This plate is the floor of a quadcopter frame and ties its four arms together. Datum: midway between the motors, y to the nose.

- M3 posts at (±15, 64.5) and (±9, -82.5).
- M3 arm screws at (±10, ±34.5) and (±15.5, ±25.5); they locate the arms.
- Boards at (0, 0) and (0, -57), each on a 30.5 mm M3 or 20 mm M2 square.
- Two upright camera plates, each with a tab 2 x 3.6 mm and 2.4 mm long pointing down, at (±10.75, 69). The tabs must not stick out below.

The arms are 5 mm thick, with a 3 mm plate clamped over each pair. Each motor lifts 15 N at 97.2 mm from the centre line. It works outdoors, close to the ground, and mass matters. We make 5,000 a year and don't cut carbon or glass fibre.

It is 2.5 mm carbon-epoxy twill, with fibres along and across it, and just thicker than the 2.4 mm tabs. We don't cut carbon, so buy the plate ready routed from a shop that handles it. Sheet can vary by more than that 0.1 mm, so have the shop measure it and use none under 2.4 mm; then the tabs stay inside.

In phenolic this frame must not fly. It has about 7 GPa where a flying frame needs the 55 GPa of carbon-epoxy, and 100 N on the tip of an arm, as in a crash, gives 230 MPa in the arm, while phenolic breaks at roughly 100 to 135 MPa. The carbon-epoxy takes about 600 MPa in bending. The arms and the other plates need the same material, at the thicknesses they have, and I ask their designers for it: the frame must not fly until all of them are carbon. Carbon also conducts, so keep boards and bare solder joints clear of this plate, and sleeve any wire that crosses an edge.

A pair of arms bends the joint with 15 × 97.2 = 1,458 N mm at the centre line. The plate and the clamp above act 7.75 mm apart, so this one is pulled with 188 N. The solid band between the windows there is about 15 mm wide: 188 / (15 × 2.5) = 5 MPa. That holds while the screws keep the layers from slipping.

Arm screws get close 3.1 mm holes because they locate; posts and M3 boards get 3.2 mm, M2 boards 2.2 mm. The outline swells into lobes around the board holes, and windows elsewhere take out mass. Tab slots are 2.1 x 3.65 mm with relieved corners, since a round cutter can't leave them square. Everything is cut from one face.

CAD program (CadQuery, mm):

```python
"""Bottom plate. For flight it is cut from carbon-epoxy twill only, with plies along and across it."""

import math
import cadquery as cq

PLATE_T = 2.5  # top and bottom
CAMERA_PLATE_T = 2
EDGE_BREAK = 0.3  # cut on the face that lies up on the router; tumbling breaks the other edges
CORNER_R = 0.8  # smallest inside radius in the plates, but for the tab slots
M3_CLEAR = 3.2
M3_CLOSE = 3.1  # for the two screws that locate each arm
M2_CLEAR = 2.2
NOSE_X, NOSE_Y = 15, 64.5  # long standoff
INNER_X, INNER_Y = 10, 34.5  # arm screw into a short standoff, fore and aft
OUTER_X, OUTER_Y = 15.5, 25.5  # arm screw into a press nut, fore and aft
TAIL_X, TAIL_Y = 9, -82.5  # long standoff
STACK_M3 = 30.5  # 30.5 x 30.5 M3 pattern, for the stack and for the video transmitter
STACK_M2 = 20  # 20 x 20 M2 pattern, likewise
VIDEO_Y = -57
CAMERA_GAP = 19.5  # 19 mm micro camera, or a 19.3 mm board
CAMERA_PLATE_X = (CAMERA_GAP + CAMERA_PLATE_T) / 2
TAB_W = 3.6
TAB_SLOT = (CAMERA_PLATE_T + 0.1, TAB_W + 0.05)  # a snug fit on the tab
DOG_BONE_R, DOG_BONE_ANGLE = 0.55, 30  # the cutter runs out into each corner of a slot, mostly into its sides
FOOT_TAB = 4.5
BOTTOM_NOSE = [(0, 75, 20), (6, 74, 1.5), (8.5, 78, 1.5), (17, 73, 12), (19.5, 62.5, 3), (14.5, 57, 3), (16.5, 35.5, 2)]
BOTTOM_LOBE = [(22.5, 24.5, 2), (18.5, 17.5, 3), (18.5, 12.5, 1.5), (16, 9, 2)]  # fore and aft, round the stack's holes
BOTTOM_TAIL = [(18.5, -35.5, 2), (18.5, -44, 2), (11, -50.5, 2), (11, -63, 2), (19.5, -72, 2.5), (16.5, -76, 2), (12.5, -77, 1.5),
               (12.5, -85, 2), (7, -87, 1.2), (5, -80.5, 2)]
NOSE_WINDOWS = [[(1, 72, CORNER_R), (4.5, 71.5, 3), (7, 64.5, CORNER_R), (1, 65.5, CORNER_R)],
                [(2, 62.5, CORNER_R), (9, 59, 1), (9, 48, 1), (2, 52.5, 1)],
                [(1.5, 47.5, CORNER_R), (8.5, 42.5, 1), (3.5, 36.5, CORNER_R), (1.5, 36.5, CORNER_R)]]
STACK_WINDOW = [(2, 19.5, 1.5), (5, 21.5, 1.5), (8.5, 17.5, 1.5), (4.5, 8, 1), (2, 8.5, 1)]  # fore and aft
STACK_SLOTS = [(2, 12, 1.8), (5.5, 8, 2.5)]  # x, length, width
TAIL_WINDOWS = [[(1, -37.5, CORNER_R), (4.5, -39, 1.5), (5.5, -53.5, CORNER_R), (1.5, -52, CORNER_R)],
                [(1.5, -54, CORNER_R), (5.5, -55.5, CORNER_R), (5, -64, CORNER_R), (1.5, -62, CORNER_R)]]
LEAD_WINDOW_HALF = [(0, -64, 2), (5, -66.5, 1.2), (4.5, -76, 2), (0, -77.5, 6)]


def rounded(corners):
    """A closed outline from corners (x, y, radius)."""
    points = [cq.Vector(x, y, 0) for x, y, _ in corners]
    outline = cq.Workplane("XY")
    for i, (_, _, r) in enumerate(corners):
        corner = points[i]
        back = (points[i - 1] - corner).normalized()
        ahead = (points[(i + 1) % len(points)] - corner).normalized()
        half_angle = back.getAngle(ahead) / 2
        setback = r / math.tan(half_angle)
        start = corner + back * setback
        middle = corner + (back + ahead).normalized() * (r / math.sin(half_angle) - r)
        end = corner + ahead * setback
        outline = outline.lineTo(start.x, start.y) if i else outline.moveTo(start.x, start.y)
        outline = outline.threePointArc((middle.x, middle.y), (end.x, end.y))
    return outline.close()


def whole(half):
    """The corners of a half, and their mirror image across the centre line."""
    return half + [(-x, y, r) for x, y, r in reversed(half) if x]


def flipped(corners):
    """The mirror image across the x axis, running the same way round."""
    return [(x, -y, r) for x, y, r in reversed(corners)]


def two(x, y):
    return [(x, y), (-x, y)]


def four(x, y):
    return two(x, y) + two(x, -y)


def tab_slot():
    """A slot for a camera plate's tab: flat sides and ends, with dog-boned corners."""
    inset_x = DOG_BONE_R * math.sin(math.radians(DOG_BONE_ANGLE))
    inset_y = DOG_BONE_R * math.cos(math.radians(DOG_BONE_ANGLE))
    corners = (
        cq.Workplane("XY")
        .rarray(TAB_SLOT[0] - 2 * inset_x, TAB_SLOT[1] - 2 * inset_y, 2, 2)
        .circle(DOG_BONE_R)
        .extrude(PLATE_T)
    )
    return cq.Workplane("XY").rect(*TAB_SLOT).extrude(PLATE_T).union(corners)


plate = (
    rounded(whole(BOTTOM_NOSE + BOTTOM_LOBE + flipped(BOTTOM_LOBE) + BOTTOM_TAIL))
    .extrude(PLATE_T)
    .faces(">Z")
    .edges()
    .chamfer(EDGE_BREAK)
)

for corners in (*NOSE_WINDOWS, STACK_WINDOW, flipped(STACK_WINDOW), *TAIL_WINDOWS):
    window = rounded(corners).extrude(PLATE_T)
    plate = plate.cut(window).cut(window.mirror("YZ"))
plate = plate.cut(rounded(whole(LEAD_WINDOW_HALF)).extrude(PLATE_T))

for x, length, width in STACK_SLOTS:
    plate = plate.cut(cq.Workplane("XY").pushPoints(two(x, 0)).slot2D(length, width, 90).extrude(PLATE_T))

slot = tab_slot()
for x, y in two(CAMERA_PLATE_X, NOSE_Y + FOOT_TAB):
    plate = plate.cut(slot.translate((x, y, 0)))

plate = (
    plate.faces(">Z")
    .workplane(origin=(0, 0, 0))
    .pushPoints(two(NOSE_X, NOSE_Y) + two(TAIL_X, TAIL_Y))
    .hole(M3_CLEAR)
    .pushPoints(four(INNER_X, INNER_Y) + four(OUTER_X, OUTER_Y))
    .hole(M3_CLOSE)
)
for square, d in ((STACK_M3, M3_CLEAR), (STACK_M2, M2_CLEAR)):
    for y in (0, VIDEO_Y):
        plate = plate.faces(">Z").workplane(origin=(0, y, 0)).rarray(square, square, 2, 2).hole(d)

result = plate
```
